Behind the friction disc of a motor's holding brake we need a fixed plate for the disc to be pressed against. Everything is centred on the shaft axis; angles are seen from behind.

The disc rubs between 96 and 116 mm across, with 1810 N of spring force and up to 29 N m on this face. Three spacers, 10 mm across, support the plate on a 128 mm circle at 0, 120 and 240°, each with an M6 button-head screw through it. On the same circle, at 60, 180 and 300°, lie the screws that hold the whole brake; a hex key must reach them with the plate in place. The turning hub and its circlip fill the middle, up to 56 mm across.

From the disc's face to the next cover there is 9.5 mm, screw heads of 3.3 mm included, but only 5.5 mm at four bosses on a 108 mm circle at 45, 135, 225 and 315°. Diameter at most 141 mm. Dry. 4,000 a year.

This is a flat ring that has to stay flat. Each screw holds 1810 / 3 = 603 N, which is little for M6, so the rubbing face decides the making: S235 plate, laser-cut, then ground on both sides and blackened against rust. Blackening is normally finished with oil, and oil on this face would let the brake slip: the plate is ordered without it, and degreased before it goes in. The black layer alone protects only a little, which will do in a dry place.

It is 4.8 mm thick. That leaves 0.7 mm to the cover's bosses, and 1.4 mm between the 3.3 mm heads and the cover. The outside is 140 mm, enough to surround the 6.6 mm screw holes. The bore is 80 mm, which supports the whole friction track from 96 mm and stays 12 mm clear of the hub all round.

Three notches, 12 mm wide and open at the rim, let the hex key through to the brake's fixing screws. They end at a radius of 58 mm, just where the friction track ends, so no rubbing area is lost.

CAD program (CadQuery, mm):

```python
"""Brake end plate."""

import cadquery as cq

CLEAR = {3: 3.4, 4: 4.5, 5: 5.5, 6: 6.6, 10: 11.0}
BRAKE_D = 140.0
BRAKE_PCD = 128.0
BRAKE_M = 6
SPACER_ANGLES, FIXING_ANGLES = (0, 120, 240), (60, 180, 300)
END_PLATE_T, END_PLATE_BORE = 4.8, 80.0
HEAD_NOTCH = 12.0


def brake_plate(bore, thickness, notches):
    """A ring of the brake's size, with (angles, width) notches that end round the screw circle."""
    plate = cq.Workplane("XY").circle(BRAKE_D / 2).circle(bore / 2).extrude(thickness)
    for angles, width in notches:
        plate = (
            plate.faces(">Z").workplane(origin=(0, 0, 0))
            .polarArray(BRAKE_PCD / 2 + 5, angles[0], 360, len(angles))
            .slot2D(10 + width, width)
            .cutThruAll()
        )
    return plate


plate = (
    brake_plate(END_PLATE_BORE, END_PLATE_T, [(FIXING_ANGLES, HEAD_NOTCH)])
    .faces(">Z").workplane(origin=(0, 0, 0))
    .polarArray(BRAKE_PCD / 2, SPACER_ANGLES[0], 360, len(SPACER_ANGLES))
    .hole(CLEAR[BRAKE_M])
)

result = plate
```
